A disk drive's clean room needs a lid that presses a soft seal all round and also steadies the free end of the arm's pivot. Measure from the centre of the plug-end edge, with x to the left as seen from outside with that edge at the bottom, y toward the far end, and heights outward from the lid's seating plane. The body is 69.85 × 100.2 mm, with M2 screws at x ±32, y 3, 69 and 97.2. The pivot shaft at (−5.3, 72.2) ends 0.6 mm inside the plane and takes another M2 screw, which a flat foil will cover. At (0, 34.5) a spinning 6 mm screw head stands 0.05 mm outside the plane. A 9 × 7 mm breather filter sits inside at (19, 72). Screw heads are 3.8 mm wide and 0.5 mm high, and nothing may stand more than 1.4 mm out. The drive works in dusty air at 10 to 40 °C, and 1,000,000 lids are needed a year.

The height limit sets the sheet: 0.8 mm plus a 0.5 mm screw head makes 1.3 mm of the 1.4 allowed, and a 1 mm sheet would exceed it. Stainless 304 needs no paint, and a progressive die pierces, embosses and blanks it in one pass.

A flat lid would rub on the spinning screw head. A field 56 mm across is therefore raised by 0.4 mm, which leaves 0.35 mm of air over the head. At the pivot, a well sinks the sheet by 0.6 mm until it meets the shaft. The screw head then lies 0.1 mm below the outer face, so a foil can cover it flat.

The screw holes are 2.2 mm. The vent is 1 mm, because a punched hole should not be smaller than the sheet is thick. The outline stays 0.2 mm inside the body all round.

The model, in FreeCAD:

```python
"""Cover. x and y are the brief's; the seating plane is z = 0 and outward is -z."""

import FreeCAD as App
import Part
from FreeCAD import Vector
import math

CLEAR = {1.6: 1.8, 2: 2.2, 3: 3.2}
DRIVE_W = 69.85
DRIVE_L = 100.2
SPINDLE = (0, 34.5)
PIVOT = (-5.3, 72.2)
COVER_SCREWS = [(s * 32, y) for s in (-1, 1) for y in (3, 69, 97.2)]
COVER_T, COVER_INSET = 0.8, 0.2
COVER_DOME_D = 56
COVER_DOME_H = 0.4
WELL_D = 4.4
WELL_H = 0.6
VENT = (19, 72)
VENT_D = 1


def emboss(sheet, centre, d, h, back, face):
    """Raises a round field out of the face of a sheet that lies between the levels back and face."""
    direction = Vector(0, 0, math.copysign(1, face - back))

    def field(level):
        return Part.makeCone(d / 2 + h, d / 2, h, Vector(*centre, level), direction)

    return sheet.fuse(field(face)).cut(field(back))


def hole(centre, d):
    return Part.makeCylinder(d / 2, 4 * COVER_T, Vector(*centre, -2 * COVER_T))


cover = Part.makeBox(
    DRIVE_W - 2 * COVER_INSET,
    DRIVE_L - 2 * COVER_INSET,
    COVER_T,
    Vector(-DRIVE_W / 2 + COVER_INSET, COVER_INSET, -COVER_T),
)
cover = cover.makeFillet(2.5, [e for e in cover.Edges if e.BoundBox.ZLength > COVER_T / 2])
cover = emboss(cover, SPINDLE, COVER_DOME_D, COVER_DOME_H, 0, -COVER_T)
cover = emboss(cover, PIVOT, WELL_D, WELL_H, -COVER_T, 0)  # sinks the pivot's screw under a foil

cover = cover.cut(hole(VENT, VENT_D))
cover = cover.cut([hole(p, CLEAR[2]) for p in [*COVER_SCREWS, PIVOT]])

result = cover
Part.show(result)
```
